A servo motor's shaft carries 15 N m at peak and 6,000 rpm, and ends in a plain 19 × 40 mm drive end in front of the mounting face. Measured back from that face it carries a fixed 6204 bearing (bore 20 mm) from 4 to 18 mm, a 118 mm rotor stack of 22 mm bore (21.97 mm in the 4 mm aluminium ring at each end) from 56.5 to 174.5 mm, a floating 6202 (bore 15 mm) from 191 to 202 mm, a tacho hub of 12 mm bore from 210 to 235.5 mm, narrowed to 8.4 mm over its last 4 mm, with an M8 × 0.75 nut behind it, and a 6 mm coupling hub with a set screw from 240.5 to 246.5 mm. We need 1,500 a year, for a closed motor that runs at about 100 °C.

Everything slides on from one end or the other, so the diameters fall in steps from a 25 mm collar. The shaft is turned from C45 and ground on its seats; at 19 mm the peak torque gives only 16 × 15,000 / (π × 19³) = 11 MPa, so plain steel is enough.

- The collar stops the rotor stack on one side and the front bearing on the other. A circlip groove locks that bearing.
- The rotor seat is 22.04 mm, a press fit for the stack.
- Bearing seats are 0.01 mm over their rings' bores.
- The tacho hub slides on 11.97 mm, so it can be turned for timing before the nut clamps it against the next shoulder.
- The rear stub has a flat for the coupling's set screw, so that its burr cannot jam the hub.
- The drive end has no keyway, and carries an M6 thread in its face.

Overall length is 289 mm.

The model, in FreeCAD:

```python
"""Motor shaft. z = 0 is the end of the rear stub; the mounting face lies at z = 249, and the drive end points up."""

import FreeCAD as App
import Part
from FreeCAD import Vector

PLAY = 0.03  # a pilot is this much under its bore
PRESS = 0.04  # a pressed shaft is this much over its bore
K5 = 0.01  # a bearing seat is this much over the bore of its ring
PITCH = {2: 0.4, 2.5: 0.45, 3: 0.5, 4: 0.7, 5: 0.8, 6: 1, 8: 1.25}  # ISO 261
SHAFT_CLIPS = {6: (0.7, 5.7, 0.8), 20: (1.2, 19, 1.3), 25: (1.2, 23.9, 1.3)}  # DIN 471: ring, groove, slot
ENCODER_L, COVER_L, COVER_GASKET_T, REAR_SHIELD_L, HOUSING_L, FRONT_SHIELD_L = 70, 24.6, 0.4, 38, 177, 27
Z_COVER = ENCODER_L
Z_REAR_SHIELD = Z_COVER + COVER_L + COVER_GASKET_T
Z_HOUSING = Z_REAR_SHIELD + REAR_SHIELD_L
Z_FRONT_SHIELD = Z_HOUSING + HOUSING_L
Z_ADAPTER = Z_FRONT_SHIELD + FRONT_SHIELD_L
STACK_L = 110
STACK_Z = (HOUSING_L - STACK_L) / 2
Z_STACK = Z_HOUSING + STACK_Z
FRONT_BEARING_Z, FRONT_BEARING_W = 9, 14
Z_FRONT_BEARING = Z_FRONT_SHIELD + FRONT_BEARING_Z
REAR_BEARING_W = 11
WAVE_H = 2
Z_REAR_BEARING = Z_HOUSING + WAVE_H
BALANCE_T = 4
CORE_SEAT_D = 22
Z_SHAFT, SHAFT_END_D, SHAFT_END_L = 88, 19, 40  # IEC 60072 shaft end 19 x 40
STUB_D, STUB_FLAT, STUB_FLAT_L, STUB_L, TACHO_SEAT_D, SHAFT_TAP = 6, 2.5, 8.5, 9, 12, 16
Z_TACHO_HUB = 101.5
TACHO_HUB_L = 25.5
TACHO_NUT_M = 8
TACHO_NECK_L = 9.5
SHAFT_SECTION = [(d, z - Z_SHAFT, *edge) for d, z, *edge in [
    (0, Z_SHAFT), (STUB_D - PLAY / 2, Z_SHAFT, 0.4), (STUB_D - PLAY / 2, Z_SHAFT + STUB_L),
    (TACHO_NUT_M, Z_SHAFT + STUB_L, 0.5), (TACHO_NUT_M, Z_SHAFT + STUB_L + TACHO_NECK_L),
    (TACHO_SEAT_D - PLAY, Z_SHAFT + STUB_L + TACHO_NECK_L, 0.6), (TACHO_SEAT_D - PLAY, Z_TACHO_HUB + TACHO_HUB_L),
    (15 + K5, Z_TACHO_HUB + TACHO_HUB_L, 0.3), (15 + K5, Z_REAR_BEARING + REAR_BEARING_W),
    (19, Z_REAR_BEARING + REAR_BEARING_W, 0.3), (19, Z_STACK - 2 * BALANCE_T),
    (CORE_SEAT_D + PRESS, Z_STACK - 2 * BALANCE_T, 0.8), (CORE_SEAT_D + PRESS, Z_STACK + STACK_L + BALANCE_T),
    (25, Z_STACK + STACK_L + BALANCE_T, 0.3), (25, Z_FRONT_BEARING, 0.3), (20 + K5, Z_FRONT_BEARING), (20 + K5, Z_ADAPTER - 1),
    (SHAFT_END_D - K5, Z_ADAPTER), (SHAFT_END_D - K5, Z_ADAPTER + SHAFT_END_L, 0.8), (0, Z_ADAPTER + SHAFT_END_L)]]


def outline_of(section):
    """A section's corners as points in the XZ plane, with chamfers worked in."""
    points, out = [Vector(c[0] / 2, 0, c[1]) for c in section], []
    for k, (corner, here) in enumerate(zip(section, points)):
        if len(corner) == 2:
            out.append(here)
            continue
        for p in (points[k - 1], points[(k + 1) % len(points)]):
            out.append(here + (p - here).normalize() * corner[2])
    return out


def half_section(section):
    points = outline_of(section)
    return Part.Face(Part.makePolygon(points + points[:1]))


def band(inner, outer, z, width):
    """The section of a plain ring or of a groove."""
    return [(inner, z), (outer, z), (outer, z + width), (inner, z + width)]


def clip_groove(d, z):
    return band(SHAFT_CLIPS[d][1], d + 1, z, SHAFT_CLIPS[d][2])


def turned(section):
    return half_section(section).revolve(Vector(0, 0, 0), Vector(0, 0, 1), 360)


def drill_depth(d, deep):
    return deep + 2 * PITCH[d]


def tap_hole(d, deep):
    """A blind thread, with the tap drill running on under it."""
    core, floor = d - PITCH[d], drill_depth(d, deep)
    return turned([(0, 0), (d, 0), (d, -deep), (core, -deep), (core, -floor), (0, -floor - 0.18 * core)])


def make_motor_shaft():
    shaft = turned(SHAFT_SECTION)
    shaft = shaft.cut(turned(clip_groove(20, Z_FRONT_BEARING + FRONT_BEARING_W - Z_SHAFT)))
    shaft = shaft.cut(Part.makeBox(STUB_D, STUB_D, STUB_FLAT_L, Vector(-STUB_D / 2, STUB_FLAT, 0)))
    tap = tap_hole(6, SHAFT_TAP)  # DIN 332 D M6
    return shaft.cut(tap.translated(Vector(0, 0, Z_ADAPTER + SHAFT_END_L - Z_SHAFT)))


result = make_motor_shaft()
Part.show(result)
```
